This panel closes the back of a robot's base and carries its charging and service fittings. 2,000 a year.

Datum: panel centre, x to the left seen from behind, z up, in mm.
- Window in the base cover: 123.6 x 74.6, corners 8. The cover's curved skin lies 9 behind the panel's support plane at the middle, 5 at the sides.
- M3-tapped steel tabs on that plane: (±52, -28.5) on one deck, (±52, 18.5) on another, with some scatter between the decks.
- Fittings: switch, hole 20, panel up to 2.5 thick, (-45, -0.5); fuse, 12, (45, -0.5); sonars, 16, (±30, 23.5); infrared receivers, 8, (±15, -9.5).
- Charging strips 60 x 8 x 4 at z = 3 and -22, screwed M3 at x = ±20, with a 6 mm terminal spacer at x = 0.
- Docking pushes the strips with up to 70 N, the grip of the tyres.
- It carries 10 A: flame class V-0.

Eight fittings and four screws on one face, a rim that follows a curved skin and 2,000 a year point to an injection moulding. PC-ABS in a V0 grade meets the flame class and stands the docking push.

The plate is 2.5 mm thick, the most that the switch clips into. A rim runs from it out to the base's skin, so the outline closes flush while the 4 mm strips lie in a recess. The rim narrows outward by 0.7 degrees and the recess widens by 1 degree, for release from the mould.

The lower screw holes are 3.4 mm and the upper ones 3.8, which takes up the scatter between the two decks. Holes of 6.4 mm let the terminal spacers touch the strips directly, so no current path is clamped through plastic.

With 70 N at the middle of the 104 mm between screws, and 61 mm of plate left beside the spacer holes, bending is about 29 MPa, not counting the rim.

The model, in build123d:

```python
"""Rear panel, placed as in the robot: y to the rear from its middle, z up from the floor. The panel's centre is at x = 0, z = 97.5, and its support plane at y = 159."""

import math
from build123d import *

REAR = (0, 1, 0)
RIGHT = (1, 0, 0)
SIDES = (1, -1)  # +x first


def pairs(*points):
    """Each point and its mirror image across x = 0."""
    return [(side * p[0], *p[1:]) for p in points for side in SIDES]


WALL = 2.5  # mouldings
ROOT_R = 1.2
DRAFT = 1
SLIGHT = 0.7
CLEAR = {2: 2.4, 3: 3.4, 4: 4.5, 5: 5.5, 8: 8.5}  # clearance holes by thread
BASE_N = 2.6
BASE_LOW = 43
BASE_CREASE = 138
BASE_TOP = 155
COVER_ROWS = [(BASE_LOW, 179, 169), (BASE_CREASE, 175, 167), (BASE_TOP, 169, 161)]
PANEL_Z, PANEL_W, PANEL_H, PANEL_Y = 97.5, 123, 74, 159  # rear panel
PANEL_SCREWS = pairs((52, 69))
PANEL_TOP_SCREWS = pairs((52, 116))
CONTACT_MID = 88
CONTACT_PITCH = 25
CONTACT_SCREWS = 40
TERMINAL_SPACER = (3.2, 6, 4)  # bore, outside, length; it carries the charging current through the panel
CONTACT_Z = [CONTACT_MID + side * CONTACT_PITCH / 2 for side in SIDES]
MAIN_SWITCH, FUSE, DOCK_EYES = (-45, 97), (45, 97), pairs((15, CONTACT_MID))
REAR_SONARS = pairs((30, 121))
REAR_SONAR_D = 16


def facing(point, way, across=None):
    """A plane at a point with its z along way."""
    return Plane(point, x_dir=across or (REAR if abs(Vector(way).X) > 0.9 else RIGHT), z_dir=way)


def peg(point, way, d, length, draft=0):
    """A round boss or hole; with draft it widens along way."""
    if not draft:
        return Solid.make_cylinder(d / 2, length, facing(point, way))
    return Solid.make_cone(d / 2, d / 2 + length * math.tan(math.radians(draft)), length, facing(point, way))


def rounded(wide, high, r):
    with BuildSketch() as outline:
        if 2 * r >= min(wide, high):
            SlotOverall(max(wide, high), min(wide, high), rotation=0 if wide > high else 90)
        else:
            RectangleRounded(wide, high, r)
    return outline.sketch.face()


def pad(point, way, wide, high, r, length, draft=0):
    """A boss or window with round corners; with draft it widens along way."""
    plane, grow = facing(point, way), length * math.tan(math.radians(draft))
    if not draft:
        return Solid.extrude(plane * rounded(wide, high, r), plane.z_dir * length)
    return Solid.make_loft([(plane * rounded(wide, high, r)).outer_wire(), (plane.offset(length) * rounded(wide + 2 * grow, high + 2 * grow, r + grow)).outer_wire()], ruled=True)


def oval(half, deep, n, degrees, draft=0):
    """A point of a rounded square: n is 2 for an ellipse, and more for fuller corners. With draft the sides lean in from y = 0."""
    c, s = math.cos(math.radians(degrees)), math.sin(math.radians(degrees))
    r = (abs(c) ** n + abs(s) ** n) ** (-1 / n)
    return Vector(r * c * (half - deep * r * s * math.tan(math.radians(draft))), r * s * deep)


def base_solid(rows, grow=0):
    outlines = [Edge.make_spline([oval(a + grow, b + grow, BASE_N, 90 + 7.5 * k) + (0, 0, z) for k in range(48)], periodic=True, parameters=list(range(49))) for z, a, b in rows]
    return Solid.make_loft([Wire([outline.trim(0, 0.5), outline.trim(0.5, 1)]) for outline in outlines], ruled=True)


holes = [(MAIN_SWITCH, 20), (FUSE, 12.2)] + [(p, REAR_SONAR_D + 0.2) for p in REAR_SONARS] + [(p, 8.2) for p in DOCK_EYES] + [(p, CLEAR[3]) for p in PANEL_SCREWS]
holes += [((x, z), CLEAR[3]) for z in CONTACT_Z for x, in pairs((CONTACT_SCREWS / 2,))] + [((0, z), TERMINAL_SPACER[1] + 0.4) for z in CONTACT_Z]
holes += [(p, CLEAR[3] + 0.4) for p in PANEL_TOP_SCREWS]  # wider, for the scatter between chassis and deck
with BuildPart() as recess:
    add(pad((0, PANEL_Y + WALL, PANEL_Z), REAR, PANEL_W - 4, PANEL_H - 4, 6, 14, DRAFT))
    fillet(recess.faces().sort_by(Axis.Y)[0].edges(), ROOT_R)
with BuildPart() as panel:
    add(pad((0, PANEL_Y, PANEL_Z), REAR, PANEL_W + 0.2, PANEL_H + 0.2, 8, 14, -SLIGHT))
    add(base_solid(COVER_ROWS[:2]), mode=Mode.INTERSECT)
    add(recess.part, mode=Mode.SUBTRACT)
    add([peg((x, PANEL_Y, z), REAR, d, WALL) for (x, z), d in holes], mode=Mode.SUBTRACT)

result = panel.part
```
